This bracket links the pan and roll motors of a drone's camera gimbal. Datum: the roll axis at the roll motor's mounting face, x forward, z up.

- Roll motor: 26 mm foot on the face, 11 mm pilot 3 mm long, three M1.6 screws on a 19 mm circle with one straight below the axis, a lead hole of 2.5 mm at z 8.5.
- Pan motor: its turning cup, 26 mm across, faces down at x 27.5, z 47. The axis leans 17°, lower end forward. Three M1.6 screws on a 19 mm circle; the shaft's 8 mm head stands 3 mm proud.
- Two 3 mm stop pins: one 16.5 mm behind the pan axis, parallel to it and pointing up, one at z 21, pointing forward.
- Three 0.8 mm cables leave the pan shaft. From behind, one must reach the roll motor's lead hole and two the roll shaft. A silicone sleeve, 4 mm across, guards them where they pass through the arm.
- At 8 g, 21 N hangs at x 59.5.
- Outdoor use. 20,000 a year.

Two round faces at an angle, joined by a thin bent wall, suit die casting. A milled part would waste most of its block. Column and upper limb are 3 mm thick in A380, which also takes the roll motor's pilot and the pan shaft's head flush.

The column carries 21 N × 59.5 mm = 1.25 N m. Beside the cable hole about 25 mm of its width is left, so the plain wall would see 1,250 / (25 × 3² / 6) = 33 MPa. The weakest section lies lower, across the roll motor's two upper screws: the pilot's hole and theirs leave 18 mm, which gives 1,250 / (18 × 3² / 6) = 46 MPa. A380 yields at about 160 MPa, so 3 mm is enough. The corner to the upper limb is rounded, 9 mm outside and 6 mm inside, and stiffened by two side webs, 2 mm thick at the column. The front of the limb follows the pan motor's cup.

The sides taper forward by 2.2° so that the casting leaves the die. All holes are drilled afterwards in a jig, because their positions set the axes. The pin holes are then reamed to 2.98 mm for a press fit, as a drill alone would leave them too wide. A 4 mm hole at z 27 leads the cables to the back of the column. A380 contains copper and corrodes outdoors, so the arm is painted, with its holes kept clear.

The part in CadQuery (millimetres):

```python
"""Pan arm."""

import cadquery as cq
from math import cos, radians, sin, tan

PRESS = 0.02
HEAD_AT = (158, 0, 56)
PAN_AT, PAN_LEAN = (126, 0, 103), 17
ROLL_X = 98.5
G_D = 26
G_PCD = 19
G_TUBE_D = 11
G_LEAD_R = 8.5
G_LEAD_D = 2.5
G_HEAD_D = 8
STOP_PIN = (3, 18)
PAN_STOP_R = 16.5
ROLL_STOP_Z = 21
CABLE_HOLE = 4
PAN_ARM_THICK, PAN_ARM_HALF = 3, 14.5
M16_CLEAR = 1.8


def across(points, y0, y1):
    """A side profile in x and z, drawn across from y0 to y1."""
    return cq.Workplane("XZ", origin=(0, y1, 0)).polyline(points).close().extrude(y1 - y0)


def circle_of(count, pcd, start=0):
    return [(pcd / 2 * cos(radians(start + 360 * k / count)), pcd / 2 * sin(radians(start + 360 * k / count))) for k in range(count)]


G_SCREWS = circle_of(3, G_PCD)
PAN_ON_ARM = cq.Plane(
    origin=(PAN_AT[0] - ROLL_X, 0, PAN_AT[2] - HEAD_AT[2]),
    xDir=(cos(radians(PAN_LEAN)), 0, sin(radians(PAN_LEAN))),
    normal=(-sin(radians(PAN_LEAN)), 0, cos(radians(PAN_LEAN))),
)
ROLL_BASE = cq.Plane(origin=(0, 0, 0), xDir=(0, 0, -1), normal=(1, 0, 0))
PAN_ARM_CABLE_Z = 27


def pan_arm_profile(x0, x1, under):
    """Column and top limb from the side, the column's back at x0 and the limb's top at under below the pan motor."""
    top = lambda x: PAN_ON_ARM.origin.z + (x - PAN_ON_ARM.origin.x) * tan(radians(PAN_LEAN)) - under / cos(radians(PAN_LEAN))
    return [(x0, -40), (x1, -40), (x1, top(x1)), (x0, top(x0))]


def pan_arm_casting():
    """About the roll motor's base, on the roll axis."""
    t, half = PAN_ARM_THICK, PAN_ARM_HALF

    def corner_block(x0, under, radius):
        profile = pan_arm_profile(x0, 60, under)
        x, z = profile[-1]
        return across(profile, -20, 20).edges(cq.selectors.NearestToPointSelector((x, 0, z))).fillet(radius)

    def front_view(x, less):
        r = G_D / 2 + 0.3 - less
        return (
            cq.Workplane("YZ", origin=(x, 0, 0))
            .moveTo(-r, 0)
            .threePointArc((0, -r), (r, 0))
            .lineTo(half - less, 22)
            .lineTo(half - less, 70)
            .lineTo(less - half, 70)
            .lineTo(less - half, 22)
            .close()
            .val()
        )

    body = cq.Workplane(obj=cq.Solid.makeLoft([front_view(-t, 0), front_view(47 - t, 47 * tan(radians(2.2)))]))
    inside = corner_block(0, t, 6)
    open_side = across([(-1, -50), (70, -50), (70, 70), (16, 45), (0, 16), (-1, 16)], -20, 20)
    width, less = 2 * half - 4.4, 30 * tan(radians(-3))
    channel = (
        cq.Workplane("YZ", origin=(-1, 0, 0))
        .rect(width, 200)
        .workplane(offset=30)
        .rect(width - 2 * less, 200 - 2 * less)
        .loft(ruled=True)
    )
    around_motor = (
        cq.Workplane(PAN_ON_ARM)
        .workplane(offset=-8)
        .center(15, 0)
        .rect(30, 40)
        .extrude(10)
        .cut(cq.Workplane(PAN_ON_ARM).workplane(offset=-9).circle((G_D + 0.6) / 2).extrude(12))
    )
    return (
        body.intersect(corner_block(-t, 0, 9))
        .cut(inside.intersect(open_side))
        .cut(inside.intersect(channel))
        .cut(around_motor)
    )


arm = pan_arm_casting()
for plane, holes in ((ROLL_BASE, [(G_TUBE_D, [(0, 0)]), (M16_CLEAR, G_SCREWS), (G_LEAD_D, [(-G_LEAD_R, 0)]), (CABLE_HOLE, [(-PAN_ARM_CABLE_Z, 0)]), (STOP_PIN[0] - PRESS, [(-ROLL_STOP_Z, 0)])]),
                     (PAN_ON_ARM, [(G_HEAD_D, [(0, 0)]), (M16_CLEAR, G_SCREWS), (STOP_PIN[0] - PRESS, [(-PAN_STOP_R, 0)])])):
    for d, places in holes:
        arm = arm.cut(cq.Workplane(plane).pushPoints(places).circle(d / 2).extrude(-PAN_ARM_THICK))

result = arm
```
